Between a gage's knob and the pin that clamps its plungers lies a long gap, and this piece carries the push across it while turning with the knob. From the pin's hardened, 1 mm wide end face as zero, a 2.4 mm bore surrounds the piece as far as 254.9 mm, and the knob's screw has a 2 mm hole from 258.1 mm to its floor at 263.1 mm, in which the piece must stay fast. Thrust is 130 N in normal use and 460 N if the knob is forced; the bore is oily, and 3,000 pieces a year are needed.

The first question is buckling. At 2.1 mm diameter and 263.1 mm length, a free, pin-ended rod would fail near 28 N. In the 2.4 mm bore it can bow only 0.15 mm to a side, so it carries the load and still turns freely.

The material is straightened C45 wire, cut, faced and oiled. One end is turned to 1.97 mm over 6 mm; 5 mm of that enters the knob's hole, with 0.03 mm left for retaining compound. The hole's floor takes the thrust, so the compound only has to keep the rod from turning or pulling out. A long, slim chamfer leads it in.

The seat is the weakest section. At 460 N, and with the full 0.15 mm offset, it sees 151 + 92 = about 240 MPa. The other end is flat, to bear on the pin's small face; 460 N there is 586 MPa and may dent it.

The model, in OpenSCAD:

```openscad
// Lock rod.

$fn = 96;

LENGTH = 300;
CHAMFER = 0.2;
BALL_D = 9.2;
KNOB_L = 9.5;
KNOB_X = LENGTH - BALL_D / 2 - KNOB_L;
SCREW_L = 8;
GROOVE_FLOOR = 1.2;  // +-0.02 from the plungers' axis
COLLAR_TOP = 3.6;  // +-0.02 from the face of the pin's nose
TAIL_L = 15;
PIN_L = COLLAR_TOP + TAIL_L;
ROD_D = 2.1;
SEAT_D = 2;
SEAT_DEPTH = 5;
SEAT_L = 6;
SEAT_LEAD = 0.8;
BOND = 0.03;  // room for retaining compound, off the diameter of the rod's seat
ROD_X = GROOVE_FLOOR + PIN_L;
ROD_L = KNOB_X - SCREW_L + SEAT_DEPTH - ROD_X;

rod_r = ROD_D / 2;
seat_r = (SEAT_D - BOND) / 2;

module rod() {
    rotate_extrude()
        polygon([
            [0, 0],
            [rod_r - CHAMFER, 0],
            [rod_r, CHAMFER],
            [rod_r, ROD_L - SEAT_L],
            [seat_r, ROD_L - SEAT_L],
            [seat_r, ROD_L - SEAT_LEAD],
            [seat_r - CHAMFER, ROD_L],
            [0, ROD_L],
        ]);
}

rod();
```
